Design the seal between the lower body tub of a robotic mower and the side wall screwed down on it; 30,000 are needed a year. The tub has a closed groove 5 mm deep, 3.9 mm wide at the top and 3.8 mm at the floor, and the wall's flat flange closes it flush, drawn down by 16 screws. The groove lies from 3.2 to 7.2 mm inside an outline with these corners in mm (x, y, radius), mirrored about x = 0: (43, −327, 15), (71, −159, 30), (236, −81, 33), (228, 97, 8), (78, 147, 20), (70, 213, 40), (39, 305, 10). It must keep out strong water jets (IPX6), stay elastic through years of sun and cold, and survive the body being opened for service.

A joint in the ring would be the first place to leak, so I mould it as one closed loop. Silicone stays soft in the cold and takes little set in the heat, which matters for a seal that stays squeezed for years.

The section is a plain upright strip, 6 mm high at rest. The closed groove is 5 mm deep, so the flange squeezes it by 1 mm, or 17%.

Rubber keeps its volume and needs somewhere to go. The strip is about 2.7 mm wide at the base and 2.6 mm at the top, which leaves 0.5 to 0.7 mm on each side. It fills 15.8 of the groove's 19.3 mm², so the screws can close the flange fully. The sides taper by 0.6° to leave the mould. The ring follows the groove's corners, so it is laid in without stretching.

The part in build123d (millimetres):

```python
"""Gasket."""

import math
from build123d import *

BAND = [(43, -327, 15), (71, -159, 30), (236, -81, 33), (228, 97, 8), (78, 147, 20), (70, 213, 40), (39, 305, 10)]


def tan(degrees):
    return math.tan(math.radians(degrees))


def both(half):
    """A half outline, from front to rear on the +x side, and its mirror image."""
    return [*half, *((-p[0], *p[1:]) for p in reversed(half) if p[0])]


def shrunk(points, insets):
    """The corners of an anticlockwise outline after each side has moved inward."""
    out = []
    for k, p in enumerate(points):
        a, b = (p - points[k - 1]), (points[(k + 1) % len(points)] - p)
        m, n = Vector(-a.Y, a.X).normalized(), Vector(-b.Y, b.X).normalized()
        det = m.X * n.Y - m.Y * n.X
        out.append(p + Vector(insets[k - 1] * n.Y - insets[k] * m.Y, insets[k] * m.X - insets[k - 1] * n.X) / det)
    return out


def outline(corners, z=0, inset=0):
    """An anticlockwise outline through corners (x, y, radius), moved inward by inset."""
    points = shrunk([Vector(c[0], c[1], z) for c in corners], [inset] * len(corners))
    arcs = []
    for k, (p, c) in enumerate(zip(points, corners)):
        a, b = (points[k - 1] - p).normalized(), (points[(k + 1) % len(points)] - p).normalized()
        r = max(c[2] - math.copysign(1, b.cross(a).Z) * inset, 0.3) if len(c) > 2 and c[2] else 0
        half = math.radians(a.get_angle(b)) / 2
        arcs.append((p + a * (r / math.tan(half)), p + (a + b).normalized() * (r / math.sin(half) - r), p + b * (r / math.tan(half)), r))
    edges = []
    for k, (start, middle, end, r) in enumerate(arcs):
        if r:
            edges.append(Edge.make_three_point_arc(start, middle, end))
        edges.append(Edge.make_line(end, arcs[(k + 1) % len(arcs)][0]))
    return Wire(edges)


def stack(corners, levels, on=Plane.XY):
    """A solid through the outline at each (height, inset)."""
    return Solid.make_loft([on * outline(corners, z, inset) for z, inset in levels], ruled=True)


def slab(corners, z0, z1, draft=1, inset=0, on=Plane.XY):
    """The outline at z0, drawn to z1 with draft."""
    return stack(corners, [(z0, inset), (z1, inset + abs(z1 - z0) * tan(draft))], on)


def join(*solids):
    add(list(solids))


def cut(*solids):
    add(list(solids), mode=Mode.SUBTRACT)


with BuildPart() as gasket:
    join(slab(both(BAND), 0, 6, 0.6, 3.85))
    cut(slab(both(BAND), -1, 7, -0.6, 6.55))

result = gasket.part
```
